The output shaft of an indexing drive leaves its oil-filled housing through this cover, which also holds the upper bearing. Depths are from the housing's top face.

The housing offers a 90 mm H7 bore below 15 mm, an M95 x 1.5 thread above it, and a 129.5 mm recess 4 mm deep, with a 1 mm shim on its floor. The bearing cup is 80 x 16 mm, with its back level with the top face; its inside there is 67 mm across. A 78 mm grease disc turns just below the cup, down to 20.1 mm. Above the face, the 35 mm shaft runs in a 35 x 72 x 8 lip seal; the shaft steps down to 25 mm at 17 mm up, and hubs start there.

The bearing brings about 4.7 kN sideways and 2.1 kN upward. The cover must locate the shaft accurately, seal, and come off for service. We need 400 a year.

Position of the shaft depends on pilot, thread, flange face and cup seat running true to each other, so I turn this cover from C45 bar and cut those four in one chucking.

The pilot is 89.98 mm, a close fit in the 90 mm bore, and carries an O-ring groove that leaves 2 mm cord 1.55 mm of room. The thread only pulls; a 3 mm flange, 127 mm across, stops on the shim and sets the height. A run-out groove lets the thread end clear of the flange.

Inside, a 6 mm web with a 69 mm hole stops the cup from below and the seal from above, and clears the cup's 67 mm opening. The cup's bore runs on to 23 mm deep, so it surrounds the grease disc.

The 92 mm boss ends 14 mm up, 3 mm short of the hubs. A clamp wrench grips it for 150 N m, so no screws are needed.

The part in CadQuery (millimetres):

```python
"""Output cover, as it sits in the housing: Z runs up from the housing's underside, and its top face lies at HEIGHT."""

import cadquery as cq

TIGHT = 0.02  # interference of a bearing ring
SNUG = 0.02
EDGE, LEAD_IN = 0.5, 1
RUN_OUT = 3
GROOVE_W = 2.8
GROOVE_DEPTH = 1.55
HEIGHT = 106
UPPER_BEARING = (40, 80, 19.75, 18, 16)  # 30208; it lies above the oil and is packed with grease, which a Nilos ring keeps in
OUTPUT_SEAL = (35, 72, 8)
COVER_D = 127
BOSS_D, BOSS_TOP = 92, 120
COVER_T, COVER_PILOT, COVER_THREAD = 3, 90, 95  # the flange's thickness, the housing's bore for the pilot, and the thread
COVER_FOOT, COVER_GROOVE, COVER_STEP = 83, 88, 93
COVER_RELIEF = HEIGHT - COVER_T - RUN_OUT / 2
COVER_OUTSIDE = [(COVER_PILOT - SNUG, COVER_FOOT, COVER_STEP, LEAD_IN),
                 (COVER_THREAD, COVER_STEP, HEIGHT - COVER_T, LEAD_IN),
                 (COVER_D, HEIGHT - COVER_T, HEIGHT, EDGE),
                 (BOSS_D, HEIGHT, BOSS_TOP, LEAD_IN)]
CUP_SHOULDER, SEAL_FLOOR = 69, BOSS_TOP - OUTPUT_SEAL[2]  # a web stops both cup and seal
COVER_INSIDE = [(UPPER_BEARING[1] - TIGHT, COVER_FOOT, HEIGHT, LEAD_IN),
                (CUP_SHOULDER, HEIGHT, SEAL_FLOOR, 0),
                (OUTPUT_SEAL[1], SEAL_FLOOR, BOSS_TOP, 0.8)]


def outline(rows, bore=False):
    """The (radius, z) points along a stepped shaft or bore, with its exposed corners chamfered."""
    way, points = -1 if bore else 1, []
    for i, (d, start, end, edge) in enumerate(rows):
        before, after = (edge and not (0 <= k < len(rows) and way * rows[k][0] > way * d) for k in (i - 1, i + 1))
        points += [(d / 2 - way * edge, start), (d / 2, start + edge)] if before else [(d / 2, start)]
        points += [(d / 2, end - edge), (d / 2 - way * edge, end)] if after else [(d / 2, end)]
    return points


def section(*points):
    """A half section through (radius, z) points, to revolve about Z."""
    return cq.Workplane("XZ").polyline(points).close()


def stepped(rows, bore=False):
    return section((0, rows[0][1]), *outline(rows, bore), (0, rows[-1][2]))


def groove(d, middle, width=GROOVE_W, depth=GROOVE_DEPTH):
    """The section of a groove in diameter d; an O-ring's unless sized."""
    low, high = middle - width / 2, middle + width / 2
    return section((d / 2 - depth, low), (d / 2, low), (d / 2, high), (d / 2 - depth, high))


# A clamp wrench on the boss draws its flange down hard on the shim, with 150 N m
result = (
    stepped(COVER_OUTSIDE).revolve(360, (0, 0, 0), (0, 1, 0))
    .cut(stepped(COVER_INSIDE, bore=True).revolve(360, (0, 0, 0), (0, 1, 0)))
    .cut(groove(COVER_PILOT, COVER_GROOVE).revolve(360, (0, 0, 0), (0, 1, 0)))
    .cut(groove(COVER_THREAD, COVER_RELIEF, RUN_OUT).revolve(360, (0, 0, 0), (0, 1, 0)))
)
```
